Clamp the aramid yarn of a 2.8 mm fibre cord to a brass post, so that it holds a 50 N pull, and give a heat-shrink tube something to grip just behind. Zero is the post's rear end, with the cord side positive. The post is 3.0 mm in diameter, with grooves 2.7 mm in diameter and 0.8 wide starting at −3.4 and −1.8; the yarn covers it 0.1 mm thick from −4.0. The plug's body ends at −6.4. The cord's jacket carries on behind the post, and the fibre in it must stay free to slide. A soft boot is later pushed over everything. The plant needs 1,000,000 a year.

The metal has to be squeezed hard without cracking, so I choose C260 brass and cold-form a stepped eyelet with its floor punched out, at one wall thickness of 0.25.

The wide end has a 3.2 bore, which is the post plus its yarn. Crimping presses two beads down to 2.9, and they push the yarn into the post's grooves, so the pull works against edges as well as friction. The sleeve begins at −4.5, just ahead of the yarn's ends.

Behind the post it steps down to a 2.9 neck. The step comes up against the yarn-covered end of the post and sets the position. The neck is never crimped: it clears the jacket by 0.05 all round, so nothing pinches the fibre. Its straight 3.3 mm is the seat for the heat-shrink tube.

The model, in OpenSCAD:

```openscad
// Crimp sleeve. As crimped on the yarn, over the post only; the neck carries the heat-shrink tube, which holds the jacket.
//
// x runs toward the cord from the plug's nose: the brief's zero, the post's rear end, is at x = 26.

$fn = 96;

lead_in = 0.1;
post_end = 26;
groove_w = 0.8;
groove_xs = [16.4, 18, 22.6, 24.2];
yarn_d = 3.2;
bead_d = 2.9;
sleeve_x = 21.5;
neck_x = 26.7;
sleeve_end = 30;
sleeve_t = 0.25;
neck_bore = 2.9;  // clears the jacket and is never crimped; its step stops on the post's end

// A solid of revolution about x, from [x, diameter] round its section.
module turned(points) {
    rotate([0, 90, 0])
        rotate_extrude()
            polygon([for (p = points) [p[1] / 2, p[0]]]);
}

// Where sleeve and yarn meet: two beads press the yarn into the post's grooves.
function crimp_line() = [
    for (i = [2, 3]) let (x = groove_xs[i]) each [
        [x, yarn_d],
        [x + groove_w / 3, bead_d],
        [x + 2 * groove_w / 3, bead_d],
        [x + groove_w, yarn_d]
    ],
    [post_end + lead_in, yarn_d]
];

inside = [
    [sleeve_x, yarn_d],
    each crimp_line(),
    [neck_x, neck_bore],
    [sleeve_end, neck_bore]
];
wall = sleeve_t;

turned([
    each inside,
    for (i = [len(inside) - 1 : -1 : 0]) inside[i] + [0, 2 * wall]
]);
```
